A thin rod at the end of an enrober's belt spins against the sweets and takes off their chocolate tails. This part drives the rod from a round belt.
- Rod: 5 mm, plain, running in a bush in a 6 mm side plate. The bush's rim stands 1.5 mm out from the plate's outer face, which is the datum.
- Belt: 3 mm round polyurethane, its centre 11.5 mm from the datum. It also runs round a pulley that turns at 200 rpm, where the belt's centre lies at a radius of 29 mm.
- Speed wanted at the rod: about 450 rpm.
- The part also keeps the rod from sliding inward through its bush.
- A guard's inner face lies 15 mm from the datum, and its edge passes 15.7 mm from the rod's axis.
- If the rod is stuck in set chocolate, the belt slips at about 21 N.
- Yearly need: 40.

Speed fixes the groove. With the belt's centre at a radius of 13 mm, the rod turns at 200 × 29 / 13 = 446 rpm. The rim is 27 mm across and passes the guard's edge by 2.2 mm; the belt stands 1 mm out of the rim and passes it by 1.2 mm.

The groove is rounded to a radius of 1.5 mm, like the belt. Its centre lies 0.5 mm inside the rim, so two thirds of the belt's depth is held. A full round would close the mouth to 2 × √(1.5² − 0.5²) = 2.83 mm and pinch the 3 mm belt. So the groove's sides run straight out from its centre to the rim, 3 mm apart, as a 3 mm round-nosed tool leaves them.

The disc is 5 mm wide and ends 1 mm short of the guard. A 12 mm hub, 7 mm long, reaches back to 0.5 mm from the bush's rim and stops the rod from sliding inward.

An M3 set screw in the hub grips the rod. The hub's wall is 3.5 mm, seven turns of thread, and a 3 mm screw sits below the surface. At most it holds 21 N × 13 mm = 0.27 N m.

I turn it from aluminium 6061-T6, with groove and bore in one chucking so that the belt runs true.

CAD program (OpenSCAD, mm):

```openscad
// Pulley of the detailer, the rod that takes off the tails.
// z = 0 is the middle of the groove, 11.5 mm out from the side plate's outer face; +z points away from the plate.

$fn = 96;

DETAILER_D = 5;
CORD_D = 3;
PULLEY_R = 13;
PULLEY_W = 5;
PULLEY_HUB = 7;

inside = DETAILER_D;
hub_d = 12;
screw = 3;
eps = 0.01;

// Round under the belt; from its centre outward the sides run straight, so that the mouth doesn't pinch.
module cord_groove() {
    rotate_extrude()
        translate([PULLEY_R, 0]) {
            circle(d = CORD_D);
            translate([0, -CORD_D / 2])
                square(CORD_D);
        }
}

// A wheel with a hub below it, tapped from +y for a set screw.
difference() {
    union() {
        difference() {
            cylinder(d = 2 * PULLEY_R + 1, h = PULLEY_W, center = true);
            cord_groove();
        }
        translate([0, 0, -PULLEY_W / 2 - PULLEY_HUB])
            cylinder(d = hub_d, h = PULLEY_HUB + eps);
    }

    cylinder(d = inside, h = 100, center = true);

    translate([0, 0, -(PULLEY_W + PULLEY_HUB) / 2])
        rotate([-90, 0, 0])
            cylinder(d = screw, h = hub_d / 2 + 1);
}
```
